- Long side member of the trolley frame under an apple-picking robot. The trolley is 1,500 mm long and has one on each side; 20 a year.
- Measured from one end, five cross members butt against its inner face at 15, 155, 750, 1,345 and 1,485 mm. They are 30 x 30 mm, with an M6 thread in the centre of each end.
- On one side of the trolley only, a 20 x 20 mm camera post stands on top at 1,356 mm, with an M5 thread in its foot.
- A deck panel lies on top. Castor plates sit underneath and support the outer 136 mm at each end. Both need fixing points that can be shifted during assembly.
- Load: up to about 250 N from the cross member at 155 or 1,345 mm, and 100 N from the middle one.
- Dry, dusty, indoors.

The largest load arrives only 19 mm inboard of a castor plate. The one in the middle bends the bar with 100 N x 1.228 m / 4 = 31 N·m, about 17 MPa, so a stock 30 x 30 profile in 6063-T6 will do. Its 8 mm slots take nuts anywhere along the length, which gives deck and castor plates their shiftable fixings without more holes.

The bar is sawn to 1,500 mm and drilled in a jig. Five 6.6 mm holes cross it at the members' centres. On the outer face each is opened to 11 mm through the slot's 2.1 mm lips, so a 10 mm screw head passes them and seats on the slot's floor, 8.5 mm down. The screw then crosses 21.5 mm of profile before it enters the member.

The post's 5.5 mm hole runs upward at 1,356 mm, opened below in the same way. Both rails get it although only one uses it: turned end for end, one pattern serves both sides, and a technician carries one spare.

The model, in build123d:

```python
"""Frame rail."""

import math
from collections import namedtuple
from build123d import *

PITCH = {3: 0.5, 4: 0.7, 5: 0.8, 6: 1, 8: 1.25}  # ISO coarse threads
TAP_DRILL = {3: 2.5, 4: 3.3, 5: 4.2, 6: 5, 8: 6.8}
CLEARANCE = {3: 3.4, 4: 4.5, 5: 5.5, 6: 6.6, 8: 9}
COUNTERBORE = {3: 6.2, 4: 8, 5: 10, 6: 11, 8: 14.5}
DRILL_POINT = 140
Groove = namedtuple("Groove", "mouth lip width straight depth floor")  # T-slots
SLOT8, SLOT6 = Groove(8.2, 2.1, 16.6, 5.3, 8.5, 10.2), Groove(6.2, 1.6, 11, 3.8, 6, 6.2)
DECK_L = 1500
PROFILE = 30
EDGE_X = (DECK_L - PROFILE) / 2
BEARERS = (-595, 0, 595)
POST_X = -606


def both(*sizes):
    return [s * v for v in sizes for s in (-1, 1)]


UP = (0, 0, 1)
Bore = namedtuple("Bore", "at along d depth kind through", defaults=("drill", False))  # kind: drill, flat, tap, ream or seat


def clearance(at, along, size, depth, sunk=0):
    """A screw's through hole, counterbored if its head is sunk."""
    return [Bore(at, along, CLEARANCE[size], depth, through=True)] + [Bore(at, along, COUNTERBORE[size], sunk, "flat")] * bool(sunk)


def joined(lists):
    return [item for items in lists for item in items]


def drilled_depth(hole):
    """How deep the drill's full diameter goes: three pitches past a blind thread, and 1.5 past a blind reamed hole."""
    past = 3 * PITCH[hole.d] if hole.kind == "tap" else 1.5 * (hole.kind == "ream")
    return hole.depth + past * (not hole.through)


def drill(holes):
    """Cuts these holes from the part that is being built."""
    cutters = []
    for hole in holes:
        plane = Plane(hole.at, z_dir=hole.along)
        cutter = Solid.make_cylinder(hole.d / 2, hole.depth, plane)
        if hole.kind in ("tap", "drill", "ream") and not hole.through:
            r, depth = {"tap": TAP_DRILL.get(hole.d), "drill": hole.d, "ream": round(hole.d - 0.2, 1)}[hole.kind] / 2, drilled_depth(hole)
            point = Solid.make_cone(r, 0, r / math.tan(math.radians(DRILL_POINT / 2)), plane.offset(depth))
            cutter = cutter.fuse(Solid.make_cylinder(r, depth, plane), point)
        cutters.append(cutter)
    add(cutters, mode=Mode.SUBTRACT)


def t_slot(groove):
    """A T-slot in a face on y = 0, with the metal above it."""
    half = [(groove.mouth / 2, 0), (groove.mouth / 2, groove.lip), (groove.width / 2, groove.lip), (groove.width / 2, groove.straight), (groove.floor / 2, groove.depth)]
    with BuildSketch() as slot:
        Polygon(*half, *[(-x, y) for x, y in reversed(half)], align=None)
    return slot.sketch


def slotted_section(size):
    """Stock profile: 30 x 30 with slot 8 and an M6 core, or 20 x 20 with slot 6 and an M5 core."""
    groove, core = (SLOT8, 6) if size == PROFILE else (SLOT6, 5)
    slot = t_slot(groove)
    with BuildSketch() as section:
        RectangleRounded(size, size, size / 15)
        with PolarLocations(size / 2, 4):
            add(slot, rotation=90, mode=Mode.SUBTRACT)
        Circle(TAP_DRILL[core] / 2, mode=Mode.SUBTRACT)
        if size == PROFILE:
            with GridLocations(size - 7, size - 7, 2, 2):
                Circle(2.3, mode=Mode.SUBTRACT)
    return section.sketch


def through_profile(at, along, size=6):
    """The screw's head passes the slot's lips and seats on its floor."""
    return clearance(at, along, size, PROFILE) + [Bore(at, along, COUNTERBORE[size], SLOT8.lip, through=True)]


def frame_rail_holes():
    post = through_profile((DECK_L / 2 - POST_X, 0, -PROFILE / 2), UP, 5)
    return post + joined(through_profile((DECK_L / 2 + x, PROFILE / 2, 0), (0, -1, 0)) for x in (*BEARERS, *both(EDGE_X)))


section = slotted_section(PROFILE)
length = DECK_L
holes = frame_rail_holes()

with BuildPart() as bar:
    extrude(Plane.YZ * section, amount=length, dir=(1, 0, 0))
    if holes:
        drill(holes)

result = bar.part
```
